This is the mast of a test rover, which lifts its main camera so that the centre is at least 1.4 m above the ground. All heights are from the mast's foot, which stands 628 mm up. A 40.7 mm spigot fills the lowest 70 mm, with M5 threads in its back at 16 and 56 mm.

A clamp of 45.1 mm bore grips the mast from 194 to 246 mm, and an M4 screw from behind at 220 mm keeps it from turning. A collar of 45.2 mm bore sits over the top 40 mm, with an M4 screw from behind at its middle. The camera's centre is 175 mm above the mast's top and the highest point 188 mm; the whole rover must stay under 1.8 m. A hand may pull there with 100 N. Two a year, for use in dry sand.

Spigot and clamps ask for 45 mm outside and 41 mm inside, which is drawn 6061-T6 tube with a 2 mm wall. The length is free between about 600 and 980 mm. At 767 mm the camera's centre stands at 1,570 mm and the rover's top at 1,583 mm, with room on both sides.

The tube is weakest just above the spigot. There, 100 N acts 885 mm higher up, and 88.5 N m over a section modulus of 2,780 mm³ gives 32 MPa. The top gives way by about 5 mm and springs back.

It is sawn and drilled in a jig, with all four holes in one line down the back, so that camera arm and head face the same way. Two of 5.5 mm pass the spigot's screws at 16 and 56 mm. Two of 4.1 mm, at 220 and 747 mm, take the tips of the M4 screws closely. They go through the rear wall only. The tube is anodised black.

The model, in CadQuery:

```python
"""Mast tube."""

import cadquery as cq

CLEAR = {3: 3.4, 4: 4.5, 5: 5.5, 6: 6.6, 8: 9}  # ISO 273, medium
BODY_TOP = 620
MAST_D = 45
MAST_WALL = 2
MAST_TOP = 1395
FOOT_FLOOR = 8
MAST_LOCK_Z, KEY_HOLE_D = (24, 64), 4.1  # two screws hold the tube on its spigot; one each clocks camera arm and collar
COLLAR_H = 40
CLAMP_Z = 822
CLAMP_H = 52

MAST_FOOT_Z = BODY_TOP + FOOT_FLOOR


def behind(d, heights):
    """Places on the back of a round piece of the mast."""
    return cq.Workplane("XZ", origin=(0, d / 2, 0)).pushPoints([(0, z) for z in heights])


lock_holes = (
    behind(MAST_D, [z - FOOT_FLOOR for z in MAST_LOCK_Z])
    .circle(CLEAR[5] / 2)
    .extrude(2 * MAST_WALL)
)
key_holes = (
    behind(MAST_D, [z - MAST_FOOT_Z for z in (CLAMP_Z + CLAMP_H / 2, MAST_TOP - COLLAR_H / 2)])
    .circle(KEY_HOLE_D / 2)
    .extrude(2 * MAST_WALL)
)

tube = (
    cq.Workplane("XY")
    .circle(MAST_D / 2)
    .circle(MAST_D / 2 - MAST_WALL)
    .extrude(MAST_TOP - MAST_FOOT_Z)
    .cut(lock_holes)
    .cut(key_holes)
)

result = tube
```
